Upper half of a toy robot's hollow head. Datum: centre of the seam with the lower half, x out of the face, y left, z up, in mm.

- Lower half: its outline at the seam runs from x −28.7 to 27.4 and y ±36.3, and round ear bosses, 36 mm across, carry it out to y ±40.3. Thread-forming screws, 2.6 x 8, come up from it at (−15, ±20). Their heads bear at z 7.2. The sockets for this half's screw bosses, 5.4 mm wide and 1 mm deep, have their floors at z 9.
- Visor: it fills a window that both halves share. Above the seam this is 60.8 wide and 14.7 high in the middle. A lip, 1.2 wider all round, lies 2.5 to 3.7 behind the face and must not be pushed in.
- Cap on top: rests at z 28.5. Its 5.2 mm screw boss reaches down to z 25.2 at the centre, and a 2.6 mm peg goes 1.6 deep at (0, 7.6).
- Soft ears: seated at y ±40.4, 5.6 thick, bore 8.9 with flats 7.1 apart. Each half of the head holds half of each ear.
- A child may press on it with 20 N.
- 100,000 a year.

This is a visible shell with many small seats, which suits ABS and injection moulding. Walls are 1.8 mm, and the sides lean inward toward the flat top, so the shell draws upward.

The window is open to the seam, so the visor is laid in and trapped when the halves close. Two ribs behind its lip, 8 mm to either side of the middle, keep it from being pushed in. A raised frame 2 mm wide surrounds the window.

Two long bosses come down to z 9 to meet the screws. In the top a round recess takes the cap's boss, with a screw hole in its floor, and a second hole takes the peg.

Each side carries half of an ear peg, 9.2 mm across with flats 7.4 mm apart and a 0.7 mm barb. It stops 1.3 mm short of the seam. There is the same gap below, but the two halves are too short and thick to spring together over the barb. A hard ear would have to bend each in by (10.6 − 8.9) / 2 = 0.85 mm. At 3.3 mm thick and 5.8 mm long, that strains the ABS by 1.5 × 0.85 × 3.3 / 5.8² = 12.5%, far more than it bears. So the ear must be soft: its bore stretches from 8.9 to 10.6 mm, by 19%, as it is pushed on. The flats keep the ear upright.

CAD program (CadQuery, mm):

```python
"""Head top."""

import math
import cadquery as cq

WALL = 1.8
RIB = 1.2
DRAFT = 1.2
TAPER = 0.7  # the draft of bosses, bores and hidden ribs
SEAT = 0.1  # round a piece that is only located
PILOT_D, PILOT_DEPTH, CLEAR_D, BOSS_D = 2.2, 7.6, 2.9, 5.2
SKULL = [(0, 0, 31.5, 19.5, 36.3, -22, -31), (16, 3, 29.8, 18, 35.3, -21, -29.5), (20, 2.5, 27, 15.5, 33.8, -19, -27), (28.5, 0, 17.5, 10, 25, -13, -19.5)]
HEAD_FACE_R, HEAD_CHEEK_R, HEAD_REAR_R = 2.1, 0.33, 0.45  # as parts of the half width
WINDOW = [(14.9, 0, 60), (12.9, 25, 2.5), (0, 30.4, 0), (-13.2, 25.3, 2), (-13.4, 12.6, 3), (-4.8, 3.9, 2.5)]  # (z, y, radius)
FRAME_WIDTH = 2
FRAME_RISE = 1.6
BROW = [(15, 19.8, 0), (18.6, 16.6, 8), (22.6, 0, 50)]
BROW_FACE = [(14, 0, 31, 18.8, 36, -21, -29.5), (23, 0, 28.9, 16.7, 34, -19, -27)]
BROW_LAMP = [(17.5, 10, 0), (25.4, 6.2, 0.6), (25.4, 2.6, 0.5), (23.6, 1.2, 1.2)]
BROW_LENS, BROW_LENS_Z = (12, 24.2, -6, 6), (20, 23.3)
BROW_RIB_X, BROW_RIB_Y, BROW_RIB_Z, BROW_RIB_H = 3, 11.3, 22.4, 1.3
TEMPLE_BEAD_X, TEMPLE_BEAD_R = 17.6, 2.5
EAR_BOSS = [(0, 30), (18, 30), (17.8, 37.8), (14.4, 40.7), (0, 40.7)]  # (radius, y)
EAR_PEG_D, EAR_PEG_FLATS, EAR_BARB, EAR_PEG_SLIT = 9.2, 7.4, 0.7, 2.6
EAR_Y, EAR_PEG_END = 40.4, 48.6
EAR = [(13.5, 0), (13.3, 3.9, 0.8), (10.3, 4.7), (10, 5.6)]  # (radius, height)
HEAD_SCREWS, HEAD_JOINT_Z, VISOR_STOP = [(-15, 20), (-15, -20)], 9, (8, 21.55)  # the stop is (y, x)
CROWN_SCREW = (0, 0)
CROWN_PEG = (0, 7.6)
CROWN_FOOT = 25.2
BLEND_STEPS = 8  # sections along a rounded crease


def tan(degrees):
    return math.tan(math.radians(degrees))


def both_sides(half):
    """The corners (x, y, radius) of an outline that is symmetric about X, from those on and above that axis."""
    return [*half, *[(x, -y, r) for x, y, r in reversed(half) if y]]


def oblong(x0, x1, y0, y1, radius=0):
    return [(x0, y0, radius), (x1, y0, radius), (x1, y1, radius), (x0, y1, radius)]


def sides(corners):
    """The direction and the inward normal of each side of an outline."""
    points = [cq.Vector(c[0], c[1], 0) for c in corners]
    pairs = list(zip(points, points[1:] + points[:1]))
    hand = math.copysign(1, sum(a.cross(b).z for a, b in pairs))
    ways = [(b - a).normalized() for a, b in pairs]
    return ways, [cq.Vector(-w.y, w.x, 0) * hand for w in ways]


def corner_arcs(corners, inset, z):
    """Start, apex, end and weight of the arc at each corner, with the sides moved in by inset (one size, or one a side)."""
    count = len(corners)
    insets = inset if isinstance(inset, list) else [inset] * count
    ways, normals = sides(corners)
    apexes, reaches, weights = [], [], []
    for k, (x, y, radius) in enumerate(corners):
        a, b, cos = insets[k - 1], insets[k], ways[k - 1].dot(ways[k])
        slip = (a - b) / 2 / max(1 - cos, 0.3)
        apexes.append(cq.Vector(x, y, z) + (normals[k - 1] + normals[k]) * ((a + b) / 2 / (1 + cos)) + (normals[k - 1] - normals[k]) * slip)
        radius = radius and max(radius - math.copysign(1, ways[k].dot(normals[k - 1])) * (a + b) / 2, 0.25)
        reaches.append(radius * math.sqrt(max(1 - cos, 0) / (1 + cos)))
        weights.append(math.sqrt((1 + cos) / 2))
    runs = [apexes[(k + 1) % count] - apexes[k] for k in range(count)]
    room = [min(1, 0.97 * runs[k].Length / (reaches[k] + reaches[(k + 1) % count] or 1e-9)) for k in range(count)]
    reaches = [reach * min(room[k - 1], room[k]) for k, reach in enumerate(reaches)]
    return [(p - runs[k - 1].normalized() * reaches[k], p, p + runs[k].normalized() * reaches[k], weights[k]) for k, p in enumerate(apexes)]


def outline(corners, inset=0.0, z=0.0):
    """A closed wire of lines and corner arcs."""
    arcs, edges = corner_arcs(corners, inset, z), []
    for (start, apex, end, weight), following in zip(arcs, arcs[1:] + arcs[:1]):
        if (end - start).Length > 1e-6:
            middle = (start + apex * (2 * weight) + end) * (1 / (2 + 2 * weight))
            edges.append(cq.Edge.makeThreePointArc(start, middle, end))
        edges.append(cq.Edge.makeLine(end, following[0]))
    return cq.Wire.assembleEdges(edges)


def prism(corners, z0, z1, draft=DRAFT, inset=0.0, at=cq.Plane.XY()):
    """An outline at z0, drawn out to z1 and narrowing on the way by the draft."""
    foot = outline(corners, inset, z0)
    if draft:
        body = cq.Solid.makeLoft([foot, outline(corners, inset + abs(z1 - z0) * tan(draft), z1)], True)
    else:
        body = cq.Solid.extrudeLinear(foot, [], cq.Vector(0, 0, z1 - z0))
    return body.moved(cq.Location(at))


def post(spot, d, z0, z1, draft=TAPER):
    """A round of diameter d at z0, narrowing toward z1 by the draft."""
    height, foot, way = abs(z1 - z0), cq.Vector(spot[0], spot[1], z0), cq.Vector(0, 0, math.copysign(1, z1 - z0))
    if draft:
        return cq.Solid.makeCone(d / 2, d / 2 - height * tan(draft), height, foot, way)
    return cq.Solid.makeCylinder(d / 2, height, foot, way)


def turned(profile, spot=(0, 0), at=cq.Plane.XY()):
    """A profile of (radius, height) or (radius, height, corner radius), revolved about Z through spot."""
    section = outline([(*p, 0)[:3] for p in profile]).moved(cq.Location(cq.Plane.XZ()))
    body = cq.Solid.revolve(section, [], 360, cq.Vector(0, 0, 0), cq.Vector(0, 0, 1))
    return body.moved(cq.Location(at) * cq.Location(cq.Vector(spot[0], spot[1], 0)))


def pilot(spot, mouth, way, depth=PILOT_DEPTH, d=PILOT_D):
    """The cored hole for a thread-forming screw, with its lead-in."""
    r, end = d / 2, mouth + way * depth
    return turned([(0, mouth - way * 0.1), (r + 0.4, mouth - way * 0.1), (r, mouth + way * 0.3), (r - depth * tan(TAPER), end), (0, end)], spot)


def below(z):
    return cq.Solid.makeBox(400, 400, 200, cq.Vector(-200, -200, z - 200))


def net_wire(net):
    """The closed wire of corner arcs and lines over a net of (point, weight), three to a corner."""
    edges = []
    for i in range(0, len(net), 3):
        (start, _), (apex, weight), (end, _) = net[i:i + 3]
        pull = 4 * weight / (3 * (1 + weight))
        edges.append(cq.Edge.makeBezier([start, start + (apex - start) * pull, end + (apex - end) * pull, end]))
        edges.append(cq.Edge.makeLine(end, net[(i + 3) % len(net)][0]))
    return cq.Wire.assembleEdges(edges)


def blend_nets(first, crease, last):
    """The nets along a rounded crease, from the first to the last."""
    nets = []
    for step in range(BLEND_STEPS + 1):
        t = step / BLEND_STEPS
        a, b, c = (1 - t) ** 2, 2 * t * (1 - t), t ** 2
        nets.append([(p * a + q * b + r * c, u * a + v * b + w * c) for (p, u), (q, v), (r, w) in zip(first, crease, last)])
    return nets


def skin(levels, inset=0.0, closed=(False, True), edge=0.0):
    """A smooth body through levels (z, blend, corners). The crease at each level is rounded over its blend, and the last
    end's rim by edge. With an inset it is the same body so much thinner: the room inside a shell."""
    rings, last = [], len(levels) - 1
    for k, (z, _, corners) in enumerate(levels):
        (z0, _, low), (z1, _, high) = levels[max(k - 1, 0)], levels[min(k + 1, last)]
        shifts = [cq.Vector(b[0] - a[0], b[1] - a[1], 0) for a, b in zip(low, high)]
        slopes = [(shifts[i] + shifts[(i + 1) % len(shifts)]).dot(n) / 2 / (z1 - z0) for i, n in enumerate(sides(corners)[1])]
        drop = inset * sum(s / math.hypot(1, s) for s in slopes) / len(slopes)
        if k in (0, last):
            drop = inset * closed[k > 0] * math.copysign(1, z1 - z0) * (1 if k else -1)
        insets = [inset * math.hypot(1, s) - s * drop for s in slopes]
        rings.append(corner_arcs(corners, insets, z - drop))
    blends = [blend for _, blend, _ in levels]
    if edge:
        blends[last] = max(edge - inset, 0.4)
        rings.append(corner_arcs(corners, [i + blends[last] for i in insets], z - drop))
    nets = [[(p, w) for start, apex, end, weight in ring for p, w in ((start, 1), (apex, weight), (end, 1))] for ring in rings]

    def toward(k, other):
        gap = sum((a[0] - b[0]).Length for a, b in zip(nets[k], nets[other])) / len(nets[k])
        f = 1 if other > last else min(blends[k] / gap, 0.48)
        return [(a + (b - a) * f, u + (v - u) * f) for (a, u), (b, v) in zip(nets[k], nets[other])]

    bands, start = [], nets[0]
    for k in range(1, len(nets)):
        blended = k < len(nets) - 1 and blends[k]
        stop = toward(k, k - 1) if blended else nets[k]
        if k <= last:
            bands.append([start, stop])
        start = toward(k, k + 1) if blended else stop
        if blended:
            bands.append(blend_nets(stop, nets[k], start))
    layers = [cq.Solid.makeLoft([net_wire(net) for net in band], len(band) == 2) for band in bands]
    return layers[0].fuse(*layers[1:], glue=True, tol=1e-4) if len(layers) > 1 else layers[0]


def screw_boss(spot, tip, root):
    return post(spot, BOSS_D, tip, root, -TAPER)


def head_levels(rows):
    return [(z, blend, both_sides([(nose, 0, HEAD_FACE_R * half), (cheek, half, HEAD_CHEEK_R * half), (corner, half, HEAD_REAR_R * half), (back, 0, HEAD_FACE_R * half)]))
            for z, blend, nose, cheek, half, corner, back in rows]


def face_prism(half, x0=5, x1=40, inset=0.0, draft=0.0):
    """A symmetric outline on the face, given as (z, y, radius), drawn out along X."""
    return prism([(y, z, r) for z, y, r in both_sides(half)], x0, x1, draft, inset, cq.Plane.YZ())


def ear_plane(side):
    """Z points out of the head's side, Y up."""
    return cq.Plane((0, 0, 0), (-side, 0, 0), (0, side, 0))


def head_skin(inset=0.0):
    return skin(head_levels(SKULL), inset, edge=1.2 + max(inset, 0))


def head_form(inset=0.0):
    """The outside of the upper shell, or with an inset its inside."""
    ears = [turned([(max(r - inset, 0), y - inset * (y > EAR_BOSS[0][1])) for r, y in EAR_BOSS], at=ear_plane(side)) for side in (1, -1)]
    return (
        cq.Workplane(obj=ears[0])
        .union(ears[1])
        .intersect(prism(oblong(-30, 30, SEAT - EAR_Y, EAR_Y - SEAT), 0, 20, 0.8, inset))
        .union(head_skin(inset))
    )


def head_trim():
    """What both shells carry at the seam: their half of the goggle frame, the temple beads and the split ear pegs."""
    r, barb = EAR_PEG_D / 2, EAR_Y + EAR[-1][1] + SEAT
    pegs = [turned([(0, EAR_Y - 1), (r, EAR_Y - 1), (r, barb), (r + EAR_BARB, barb + 0.05), (r + EAR_BARB, barb + 0.9), (r - 0.8, EAR_PEG_END), (0, EAR_PEG_END - 0.1)],
                   at=ear_plane(side)) for side in (1, -1)]
    trim = (
        cq.Workplane(obj=pegs[0])
        .union(pegs[1])
        .cut(below(EAR_PEG_SLIT / 2))
        .cut(prism(oblong(EAR_PEG_FLATS / 2, 9, -60, 60), 0, 9, -1))
        .cut(prism(oblong(-9, -EAR_PEG_FLATS / 2, -60, 60), 0, 9, -1))
    )
    for side in (1, -1):
        bead = turned([(0, 29), (TEMPLE_BEAD_R, 29), (TEMPLE_BEAD_R, 37.4, 1.6), (0, 37.5)], (-side * TEMPLE_BEAD_X, 0), ear_plane(side))
        trim = trim.union(cq.Workplane(obj=bead).cut(below(0)))
    return trim.union(cq.Workplane(obj=head_skin(-FRAME_RISE)).intersect(face_prism(WINDOW, inset=-FRAME_WIDTH)))


def visor_stops():
    """Ribs that stand behind the visor's lip."""
    y, x = VISOR_STOP
    return [prism(oblong(x - 5, x, side * y - RIB / 2, side * y + RIB / 2), 12.5, 30, -TAPER) for side in (1, -1)]


def crown_seat():
    return post(CROWN_SCREW, BOSS_D + 2 * SEAT, CROWN_FOOT, SKULL[-1][0], -1)


def brow_rib():
    """A ledge that stands on the sloping forehead."""
    low, high = SKULL[2:]
    plan = [a + (b - a) * (BROW_RIB_Z - low[0]) / (high[0] - low[0]) for a, b in zip(low[2:], high[2:])]
    return skin(head_levels([(BROW_RIB_Z - 1, 0, *plan), (BROW_RIB_Z + BROW_RIB_H, 0, *[v * 0.99 for v in plan])]), edge=0.6)


top = SKULL[-1][0]
brow = cq.Workplane(obj=skin(head_levels(BROW_FACE))).intersect(face_prism(BROW))
lamp = cq.Workplane(obj=prism(both_sides([(24.6, 0, 20), (23.2, 11, 1), (12, 11, 0)]), 17, 26, 14)).intersect(face_prism(BROW_LAMP))
shell = (
    head_form()
    .union(head_trim())
    .union(brow)
    .union(lamp)
    .union(prism(oblong(*BROW_LENS, 1.5), *BROW_LENS_Z, 8))
)
ledge = cq.Workplane(obj=brow_rib())
for side in (1, -1):
    shell = shell.union(ledge.intersect(prism(oblong(BROW_RIB_X, 40, side * BROW_RIB_Y, side * 40), 20, 26, 4)))
shell = (
    shell.cut(head_form(WALL))
    .cut(prism(oblong(17, 21.6, -4.8, 4.8, 1), 15, 21.6, 3))
    .cut(face_prism(WINDOW, 12))
)

inside = [*[screw_boss(spot, HEAD_JOINT_Z, top) for spot in HEAD_SCREWS], post(CROWN_SCREW, BOSS_D + 3.2, CROWN_FOOT - WALL, top, -1), *visor_stops()]
middle_skin = head_skin(WALL / 2)
for feature in inside:
    shell = shell.union(cq.Workplane(obj=feature).intersect(middle_skin))
for spot in HEAD_SCREWS:
    shell = shell.cut(pilot(spot, HEAD_JOINT_Z, 1, 15.5))

result = (
    shell.cut(crown_seat())
    .cut(post(CROWN_SCREW, CLEAR_D, CROWN_FOOT - WALL, CROWN_FOOT, 0))
    .cut(post(CROWN_PEG, 2.6 + 2 * SEAT, top - WALL, top, 0))
)
```
